Each side of a sewer crawler has three of these toothed wheels to guide its drive chain, so 144 a year. They turn at about 43 rpm, unsheltered, in water and sand.

The chain is 1/2 × 1/8 inch: pitch 12.7, rollers 7.75, 3.3 between inner plates, plates 9.9 high. It presses on the wheel with up to 354 N.

The wheel turns on a fixed journal through two flanged polymer bushes, one pressed in from each end. A bush is 17 mm outside with a 3.5 mm barrel, and its flange is 23 × 1. The journal leaves 7.7 mm between the flanges, of which 0.2 mm is to stay free as end float. Counting outward from the inner flange's face, the chain's centre is at 4.5 mm.

Keep the wheel as small as the bushes allow; it hangs close to the ground.

The 17 mm bushes settle the number of teeth. With nine, the pitch circle is 37.1 and full-height plates leave 37.1 × cos 20° − 9.9 = 25 mm free in the middle. A 23 mm hub fits there, with 3 mm of wall round the bushes. Eight teeth would leave 20.8 and less than 2 mm of wall.

The hub is 7.5 long, which leaves the 0.2 mm of end float, and as wide as the bush flanges, so they are backed all over. The teeth stand off its middle, 3 to 6 mm from the inner end, where the chain runs.

Teeth are 3 mm thick for the chain's 3.3, and thinned by 0.5 on each side at the 40 mm tips, so that they enter a chain that sways.

I turn it from 303 and mill the teeth. The steel is blackened, and being stainless it doesn't rust where sand wears the black off the flanks. The plain 17 mm bore runs straight through for both bushes.

CAD program (OpenSCAD, mm):

```openscad
// Idler. z points outward; the hub's inner end, on which the inner flange's face lies, is at z = 35.

$fn = 180;
eps = 0.01;

BREAK = 0.3;
CHAIN_PITCH = 12.7;
CHAIN_Y = 39.5;
TOOTH_T = 3;
GAP_R = 4;
TOOTH_TAPER = 0.5;
IDLER_TEETH = 9;
IDLER_TIP_D = 40;
IDLER_PITCH_R = CHAIN_PITCH / 2 / sin(180 / IDLER_TEETH);
SPROCKET_Y = CHAIN_Y - TOOTH_T / 2;
IDLER_HUB_D = 23;
BUSH_D = 17;
IDLER_IN = 35;
IDLER_OUT = 42.5;

// Half section of a round piece, from [diameter, z] corners.
module section(outline) {
    polygon([for (p = outline) [p[0] / 2, p[1]]]);
}

function polar(r, angle) = [r * cos(angle), r * sin(angle)];

// Points of an arc, without its end point, where the next arc starts.
function arc(centre, r, start, end, steps) =
    [for (i = [0 : steps - 1]) centre + polar(r, start + (end - start) * i / steps)];

// Teeth for 1/2 inch roller chain; each flank is struck from the next roller seat.
module tooth_outline(teeth, pitch_r) {
    half = 180 / teeth;
    flank = CHAIN_PITCH - GAP_R;
    sweep = acos(CHAIN_PITCH / 2 / flank);  // from the pitch line to the tooth's point

    polygon([
        for (i = [0 : teeth - 1])
            let (
                a = 2 * half * i,
                seat = polar(pitch_r, a),
                next = polar(pitch_r, a + 2 * half),
                along = a + 90 + half  // direction from this seat to the next
            )
            each concat(
                arc(seat, GAP_R, a + 270 - half, along, 48),
                arc(next, flank, along - 180, along - 180 + sweep, 24),
                arc(seat, flank, along - sweep, along, 24)
            )
    ]);
}

// Corners of a chain wheel's rim, from its inner face outward; the tips are thinned to enter the chain.
function rim(tip) = [
    [tip - 5, SPROCKET_Y],
    [tip, SPROCKET_Y + TOOTH_TAPER],
    [tip, SPROCKET_Y + TOOTH_T - TOOTH_TAPER],
    [tip - 5, SPROCKET_Y + TOOTH_T]
];

// Corners of a bore with a lead-in at each end, from end down to start.
function plain_bore(d, start, end) = [
    [d + 2 * BREAK, end],
    [d, end - BREAK],
    [d, start + BREAK],
    [d + 2 * BREAK, start]
];

IDLER_BACK = [
    [IDLER_HUB_D - 2 * BREAK, IDLER_IN],
    [IDLER_HUB_D, IDLER_IN + BREAK],
    [IDLER_HUB_D, SPROCKET_Y]
];
IDLER_FRONT = [[IDLER_HUB_D, SPROCKET_Y + TOOTH_T], [IDLER_HUB_D, IDLER_OUT]];
IDLER_BORE = plain_bore(BUSH_D, IDLER_IN, IDLER_OUT);

module idler() {
    intersection() {
        rotate_extrude()
            section(concat(IDLER_BACK, rim(IDLER_TIP_D), IDLER_FRONT, IDLER_BORE));
        linear_extrude(IDLER_OUT + eps)
            tooth_outline(IDLER_TEETH, IDLER_PITCH_R);
    }
}

idler();
```
